On thin sinks, a tap's mounting nut would end up between its waste tubes' connections, where a wrench cannot turn. This part moves the nut down.
- Slides on an 11.1 mm threaded shank, between a 3 mm clamp plate above and a 19 mm steel washer with the nut below.
- The connections end 16 mm under the worktop's upper face. The thinnest sink is 1 mm.
- With the thickest worktop, 63.5 mm, at most 17 mm of shank is free for it.
- The tubes' centres are 15.4 mm from the shank's, and each tube is up to 10 mm across.
- Carries 900 N for years in a damp cupboard.
- 50,000 a year.

With a 1 mm sink and a 3 mm plate above it, the part must be at least 12 mm long to bring its lower end level with the ends of the connections. I make it 15 mm, so the nut starts clear below them, and a 63.5 mm worktop still leaves 2 mm of shank to spare.

The outside is 17 mm, which keeps it almost 2 mm from the tubes. The bore is 11.5 mm at its tightest and slides over the thread.

It is a plain sleeve, injection moulded in acetal, which cannot rust onto the shank. Outside and bore both taper slightly so that it leaves the mould and its core pin. The smallest section is about 115 mm2, so 900 N gives 8 MPa. That is low for acetal, but plastic under constant load creeps, and the loss of clamp force over time is to be tested.

The model, in CadQuery:

```python
"""Spacer."""

from math import radians, tan
import cadquery as cq

DRAFT = 1
SHANK_HOLE = 11.5
SPACER_D = 17
SPACER_L = 15
SLOPE = tan(radians(DRAFT))

result = (
    cq.Workplane("XZ")
    .moveTo(SHANK_HOLE / 2 + SPACER_L * SLOPE * 0.6, 0)
    .lineTo(SPACER_D / 2, 0)
    .lineTo(SPACER_D / 2 - SPACER_L * SLOPE * 0.6, SPACER_L)
    .lineTo(SHANK_HOLE / 2, SPACER_L)
    .close()
    .revolve(360, (0, 0, 0), (0, 1, 0))
)
```
